The oil tank of a 400 kVA transformer, built 150 times a year, needs a bottom that is tight, carries the core and holds the feet of its thin finned walls against the oil's thrust. Heights count from the floor's upper face: the side walls, 1.5 mm sheet with their outer faces 453 mm apart, start at 40 mm and their fins at 60 mm; end plates 56 mm high stand across the floor with their outer faces 1226 mm apart; and the oil can stand 1.57 m high. Two skids 102 mm wide and 660 mm apart between centres are welded underneath, and right above them stand two feet, each 434 mm long across the tank and 60 mm wide, with core and coils of an estimated 770 kg.

A flat plate would need a welded seam at the foot of each long wall, just where the oil pushes hardest. Folding the long edges up makes a tray, with no seam in those two corners. It is cut from 6.35 mm S235, folded, welded and painted.

The oil presses with 870 x 9.81 x 1.57 = 13.4 kPa. Between skids and edges that bends the floor with about 0.39 x 0.0134 x (453 / 6.35)² = 27 MPa.

The flanges rise 56 mm. They lap the side walls by 16 mm for the weld and end 4 mm below the fins, so the stiff tray takes the thrust and the thin sheet between is hardly bent.

The inside bend radius is 9.5 mm, one and a half thicknesses. It leaves 434 mm of flat floor, just the length of the core's feet. At 1242 mm the tray runs 8 mm past each end plate, which gives the fillet weld a ledge.

CAD program (FreeCAD, mm):

```python
"""Tank floor. A tray. The fins end 4 above its edge, so that it takes the oil's thrust at their feet and the thin wall is hardly bent."""

import FreeCAD as App
import Part
from FreeCAD import Vector

LIGHT = 1.52
FLAT_6 = 6.35
BAR_BEND = 1.5  # inside radius of a bent bar, in thicknesses
TRAY_T = FLAT_6
TRAY_H = 56
TRAY_LAND = 8
TANK_L = 1210
TANK_W = 450
TANK_WALL = LIGHT


def rounded_block(half_width, half_length, bottom, top, radius):
    """A block whose two long bottom edges are rounded."""
    block = Part.makeBox(2 * half_width, 2 * half_length, top - bottom, Vector(-half_width, -half_length, bottom))
    edges = [e for e in block.Edges if abs(e.CenterOfMass.z - bottom) < 0.01 and abs(e.CenterOfMass.x) > 1]
    return block.makeFillet(radius, edges)


TANK_HALF = (TANK_W / 2 + TANK_WALL, TANK_L / 2 + TANK_WALL)

x = TANK_HALF[0] + TRAY_T
y = TANK_HALF[1] + TRAY_T + TRAY_LAND
bend = BAR_BEND * TRAY_T
outside = rounded_block(x, y, -TRAY_T, TRAY_H, bend + TRAY_T)
inside = rounded_block(x - TRAY_T, y, 0, TRAY_H, bend)
floor = outside.cut(inside)

result = floor
Part.show(result)
```
